- Purpose: joins the two lower lifting links of a crane's boom, so that they swing as one and don't lean sideways.
- Datum: the links' common pivot axis at the turret, midway between them.
- The links are 40 thick and 170 deep, with flat inner faces 330 either side of the middle. The joint lies on their centreline, 985 from the datum; the boom's pins are 415 further on.
- Load: 6 kN sideways in all at the boom's pins, from either side, plus twist when one link carries more than the other. Don't count on the links' ends to resist sideways bending.
- Works indoors, painted.
- One to a crane, 20 cranes a year.

Sideways force and twist both come in at the ends, and from either direction, so a round closed section suits better than a plate or a channel. I take S355 tube, 114 outside with an 8 mm wall.

With no help from the links' ends, the sideways 6 kN acts over their whole 1.4 m, so each joint sees up to 6 × 1.4 / 2 = 4.2 kN m. The tube's section modulus is 66,000 mm³, which makes 64 MPa. There is plenty left for twist.

On links 170 deep, a diameter of 114 leaves 28 mm above and below for a fillet weld all round, clear of the links' edges.

It is sawn square to 660, the distance between the links' faces, so its ends set their spacing during welding. Nothing else is machined.

The part in CadQuery (millimetres):

```python
"""Link tube. It is drawn about z, with one end at z = 0; the brief's datum, on the pivot axis at the turret, lies at (985, 0, 330)."""

import cadquery as cq

link_in = 330
cross_tube = (985, 114, 8)

_, outside, wall = cross_tube

result = (
    cq.Workplane("XY")
    .circle(outside / 2)
    .circle(outside / 2 - wall)
    .extrude(2 * link_in)
)
```
